- Outer link of a small robot arm over open samples; 60 a year, splashes of salt solution.
- Datum: elbow axis, at the height of the wrist housing's top face; x toward the wrist, z up.
- Elbow: a 56 mm flange with its lower face at z 32.5, six M4 screws on a 40 mm circle (first at 30°), a 4 mm pin at x -22.5. A cable comes down the middle.
- The upper link passes overhead at z 39.
- Wrist at x 172: housing below, with a 40 mm pilot 1.4 mm high and four M3 threads on a 59 mm circle at 45°. Its shaft and pulley rise through the link. Its upper bearing, 32 mm outside, ends at z 1.5, and the link's floor holds it down.
- Inside: a flat motor on a plate, M3 at (113.8, ±31.5), z 12; a 36 x 68 mm board, M3 on 28 x 60 round x 75, z 12; a 54 mm square drive board near the elbow, reached from below, on a 1.5 mm cover with M3 screws at (-33, 0) and (39.5, ±12); the read head of the wrist's encoder, M2.5 at (136.5, ±8), z 7.
- It carries 1.9 kg at the wrist; 4.5 N m at the elbow.

Motor, belt and two boards have to fit between the wrist housing and the upper link, so the link is a closed box 35 mm high, 4 mm under its neighbour. It is 87 mm wide at the elbow and tapers to 78 mm at the wrist.

I mill it from a block of 6061: at 60 a year a casting tool would not pay, and both pilots come out of the same machine. The side walls are 3 mm. Alone, 32.5 mm high, they would see 4,500 / 1,056 = 4.3 MPa, so stiffness and cutting set the thickness, not strength.

The front bay opens upward under a flush lid and has benches at z 12 for motor and board. The drive board's bay opens downward under the elbow, with two tunnels for cables between them. Above it 5 mm of metal take the flange's screws.

The 56 mm pilot alone centres the link. The pin only sets its angle, in a slot with 1 mm of radial float, so the two do not fight.

The model, in build123d:

```python
"""Forearm."""

import math
from build123d import *

PITCH = {2.5: 0.45, 3: 0.5, 4: 0.7, 5: 0.8, 6: 1}
TAP_DRILL = {2.5: 2.05, 3: 2.5, 4: 3.3, 5: 4.2, 6: 5}
CLEAR = {2.5: 2.9, 3: 3.4, 4: 4.5, 5: 5.5, 6: 6.6}
COUNTERBORE = {3: 6.35, 4: 7.9, 5: 9.5, 6: 11.1}
SUNK_HEAD = 2.24  # ISO 10642: head over thread
LEAD_IN = 0.5
FIT = 0.04
CORNER = 6.5  # inside radius of milled pockets
UP = (0, 0, 1)
DOWN = (0, 0, -1)
RIGHT = (1, 0, 0)
THIN = 1.52
STOP_PIN = 4
LINK, LINK_W, LINK_EDGE, TIP_W = 172, 87, 1.5, 78
UPPER_Z = 386
FORE_Z = 347
FORE_H = 35
LINK_WALL = 3
LID_T = 2.5
LID_LEDGE = 1.2
LID_GAP = 0.15
LID_BOSS_H = 6
BAY_START = 44
ROOT_X0, ROOT_X1, ROOT_W, ROOT_R, TUNNEL_X, TUNNEL_Y, TUNNEL_W = -27, 35, 68, 13, 52, 27, 14
COVER_D = 78
COVER_X = 56
COVER_SCREWS = ((-33, 0), (39.5, -12), (39.5, 12))
FORE_LID_SCREW = (98, 32.5)
LID_SCREW_GRIP = 20.5
FORE_PILLAR_L = 9
FORE_FLOOR, FORE_ROOT, FORE_BENCH_X0, FORE_BENCH_X1, FORE_BENCH_Y, FORE_BENCH_Z = 3, 27.5, 57.5, 125, 25.5, 12
BEARINGS = {"6805": (25, 37, 7), "6804": (20, 32, 7), "696": (6, 15, 5), "688": (8, 16, 5), "708": (8, 22, 7)}
WRIST_STAGE = (14, 80, 218, 2)
NARROW_BELT = 6
WRIST_BELT_Z = 4.5
FLANGE_D, ELBOW_FLANGE_T, FLANGE_GAP, FLANGE_PCD, FLANGE_SCREWS, ELBOW_STOP_R = 56, 6, 0.5, 40, 6, 22.5
BUSH_D = 20
ELBOW_PIN_FLOAT = 1
WRIST_PLATE_Y = 31.5
READER_R = 33.5
READER_L = 10
READER_W = 22
READER_HOLES = 16
READER_DROP = 4.5
WRIST_PILOT = 40
WRIST_PILOT_H = 1.5
WRIST_PCD = 59
BOARD_INSET = 4
PH_BOARD = (36, 68)
PH_BOARD_X = 75


def centres(small, large, length, pitch):
    """Centre distance at which a stock belt is taut."""
    free = length - (small + large) * pitch / 2
    return (free + math.sqrt(free ** 2 - 2 * ((large - small) * pitch / math.pi) ** 2)) / 4


def polar(radius, angle):
    return radius * math.cos(math.radians(angle)), radius * math.sin(math.radians(angle))


def ring_of(diameter, count, start=0):
    return [polar(diameter / 2, start + 360 * i / count) for i in range(count)]


def corners(width, height, x=0, y=0):
    return [(x + i * width / 2, y + j * height / 2) for i in (-1, 1) for j in (-1, 1)]


def both(x, y):
    return [(x, -y), (x, y)]


def shifted(spots, x=0, y=0):
    return [(u + x, v + y) for u, v in spots]


def board_holes(size, x=0, y=0):
    return corners(size[0] - 2 * BOARD_INSET, size[1] - 2 * BOARD_INSET, x, y)


WRIST_MOTOR_X = LINK - centres(*WRIST_STAGE)
WRIST_RING_Z = WRIST_BELT_Z + NARROW_BELT + 1
WRIST_READER_Z = WRIST_RING_Z - READER_DROP
WRIST_READER_SCREWS = both(LINK - READER_R - 2, READER_HOLES / 2)
LINK_GAP = UPPER_Z - FORE_Z - FORE_H
FLANGE_SINK = ELBOW_FLANGE_T + FLANGE_GAP - LINK_GAP


def level(z):
    return Plane.XY.offset(z)


def on_z(spots, z, out=UP):
    return [Plane((x, y, z), x_dir=RIGHT, z_dir=out).location for x, y in spots]


def turned(*outline):
    """Solid of revolution from (diameter, z) corners."""
    with BuildPart() as body:
        with BuildSketch(Plane.XZ):
            with BuildLine():
                Polyline(*[(d / 2, z) for d, z in outline], close=True)
            make_face()
        revolve(axis=Axis.Z)
    return body.part


def plain(d, depth):
    return turned((0, 0), (d, 0), (d, -depth), (0, -depth))


def seat(d, depth):
    """Bore with a lead-in."""
    return turned((0, 0), (d + 2 * LEAD_IN, 0), (d, -LEAD_IN), (d, -depth), (0, -depth))


def tapped(m, depth):
    """Blind thread; the tap drill goes two pitches further."""
    core, floor = TAP_DRILL[m], depth + 2 * PITCH[m]
    return turned((0, 0), (m, 0), (m, -depth), (core, -depth), (core, -floor), (0, -floor - 0.3 * core))


def counterbored(m, sink, depth):
    return turned((0, 0), (COUNTERBORE[m], 0), (COUNTERBORE[m], -sink), (CLEAR[m], -sink), (CLEAR[m], -depth), (0, -depth))


def sunk_hole(d, head, depth):
    return turned((0, 0), (head, 0), (d, (d - head) / 2), (d, -depth), (0, -depth))


def countersunk(m, depth):
    return sunk_hole(CLEAR[m], SUNK_HEAD * m, depth)


def holes(cutter, places):
    with Locations(*places):
        add(cutter, mode=Mode.SUBTRACT)


def span(x0, x1, y0, y1, radius=0, mode=Mode.ADD):
    """Rectangle between its edges."""
    with Locations(((x0 + x1) / 2, (y0 + y1) / 2)):
        if radius:
            RectangleRounded(abs(x1 - x0), abs(y1 - y0), radius, mode=mode)
        else:
            Rectangle(abs(x1 - x0), abs(y1 - y0), mode=mode)


def round_corners(sketch, radius, outer=True):
    """Fillets the sketch's outer corners, or else its re-entrant ones."""
    face, chosen = sketch.face(), []
    for corner in face.outer_wire().vertices():
        here = Vector(corner)
        ways = [edge % 0 if (edge @ 0 - here).length < 1e-4 else -(edge % 1) for edge in face.edges() if min((edge @ 0 - here).length, (edge @ 1 - here).length) < 1e-4]
        if len(ways) == 2 and ways[0].dot(ways[1]) > -0.999 and face.is_inside(here + (ways[0] + ways[1]).normalized() * 0.05) == outer:
            chosen.append(corner)
    if chosen:
        fillet(chosen, radius)


def hull(near, far, length):
    """Two circles on the x axis and their tangents."""
    angle = math.degrees(math.acos((near - far) / length))
    (x0, y0), (x1, y1) = polar(near, angle), polar(far, angle)
    with BuildSketch() as outline:
        with BuildLine():
            ThreePointArc((x0, y0), (-near, 0), (x0, -y0))
            Line((x0, -y0), (length + x1, -y1))
            ThreePointArc((length + x1, -y1), (length + far, 0), (length + x1, y1))
            Line((length + x1, y1), (x0, y0))
        make_face()
    return outline.sketch


def link_bay(tip, inset, islands=()):
    """The room under a link's lid, less what stands in it (x0, x1, y0 of a bench on each side)."""
    with BuildSketch() as bay:
        add(hull(LINK_W / 2 - inset, tip / 2 - inset, LINK))
        span(-LINK_W, BAY_START + inset - LINK_WALL, -LINK_W, LINK_W, mode=Mode.SUBTRACT)
        for x0, x1, y0 in islands:
            for side in (-1, 1):
                span(x0, x1, side * y0, side * LINK_W, mode=Mode.SUBTRACT)
        round_corners(bay, CORNER + LINK_WALL - inset)
    return bay.sketch


def cover_outline(gap):
    with BuildSketch() as outline:
        Circle(COVER_D / 2 + gap)
        span(0, COVER_X + gap, -COVER_D / 2 - gap, COVER_D / 2 + gap)
        fillet(outline.vertices().group_by(Axis.X)[-1], CORNER + gap)
    return outline.sketch


def link_body(tip, height, root, lid_screw):
    """Outline, lid seat and lid screws, and the drive board's bay under the root with two tunnels for cables."""
    with BuildPart() as link:
        extrude(hull(LINK_W / 2, tip / 2, LINK), amount=height)
        fillet(link.edges().group_by(Axis.Z)[0] + link.edges().group_by(Axis.Z)[-1], LINK_EDGE)
        with BuildSketch(level(height)):
            add(link_bay(tip, LINK_WALL - LID_LEDGE))
        extrude(amount=-LID_T, mode=Mode.SUBTRACT)
        with BuildSketch(level(height)):
            add(link_bay(tip, LINK_WALL))
        extrude(amount=-LID_T - LID_BOSS_H, mode=Mode.SUBTRACT)
        extrude(cover_outline(LID_GAP), amount=THIN, mode=Mode.SUBTRACT)
        with BuildSketch():
            span(ROOT_X0, ROOT_X1, -ROOT_W / 2, ROOT_W / 2, ROOT_R)
            for side in (-1, 1):
                span(0, TUNNEL_X, side * (TUNNEL_Y - TUNNEL_W / 2), side * (TUNNEL_Y + TUNNEL_W / 2), CORNER)
        extrude(amount=root, mode=Mode.SUBTRACT)
        holes(tapped(3, 7.5), on_z(COVER_SCREWS, THIN, DOWN))
        holes(counterbored(3, height - LID_T - LID_BOSS_H - LID_SCREW_GRIP, height), on_z(both(*lid_screw), 0, DOWN))
    return link.part


def pillar(lid_screw, length):
    x, y = lid_screw
    return x - length / 2, x + length / 2, y - 4.5


def forearm_pin_slot():
    """The pilot centres the forearm on the elbow shaft; the stop pin's tail only clocks it, in this radial slot."""
    with BuildSketch(level(FORE_ROOT)) as slot, Locations((-ELBOW_STOP_R, 0)):
        SlotCenterToCenter(ELBOW_PIN_FLOAT, STOP_PIN + FIT)
    return slot.sketch


with BuildPart() as link:
    add(link_body(TIP_W, FORE_H, FORE_ROOT, FORE_LID_SCREW))
    steps = (FORE_H - LID_T - LID_BOSS_H, FORE_BENCH_Z, FORE_FLOOR)
    for top, z, bench in zip(steps, steps[1:], (pillar(FORE_LID_SCREW, FORE_PILLAR_L), (FORE_BENCH_X0, FORE_BENCH_X1, FORE_BENCH_Y))):
        with BuildSketch(level(z)):  # down to the benches of board and motor, then to the floor
            add(link_bay(TIP_W, LINK_WALL, [bench]))
        extrude(amount=top - z, mode=Mode.SUBTRACT)
    with BuildSketch(level(FORE_FLOOR)), Locations((LINK - READER_R, 0)):
        RectangleRounded(READER_L, READER_W, 2)
    extrude(amount=WRIST_READER_Z - FORE_FLOOR)
    holes(seat(FLANGE_D + FIT, FLANGE_SINK), on_z([(0, 0)], FORE_H))
    holes(plain(BUSH_D, FORE_H - FORE_ROOT), on_z([(0, 0)], FORE_H))
    holes(plain(CLEAR[4], FORE_H - FORE_ROOT), on_z(ring_of(FLANGE_PCD, FLANGE_SCREWS, 30), FORE_H))
    extrude(forearm_pin_slot(), amount=FORE_H - FORE_ROOT, dir=UP, mode=Mode.SUBTRACT)
    holes(seat(WRIST_PILOT + FIT, WRIST_PILOT_H), on_z([(LINK, 0)], 0, DOWN))
    holes(plain(BEARINGS["6804"][1] - 3, FORE_FLOOR), on_z([(LINK, 0)], FORE_FLOOR))
    holes(countersunk(3, FORE_FLOOR), on_z(shifted(ring_of(WRIST_PCD, 4, 45), LINK), FORE_FLOOR))
    holes(tapped(3, 7), on_z(both(WRIST_MOTOR_X, WRIST_PLATE_Y), FORE_BENCH_Z))
    holes(tapped(3, 5.5), on_z(board_holes(PH_BOARD, PH_BOARD_X), FORE_BENCH_Z))
    holes(tapped(2.5, 4), on_z(WRIST_READER_SCREWS, WRIST_READER_Z))

result = link.part
```
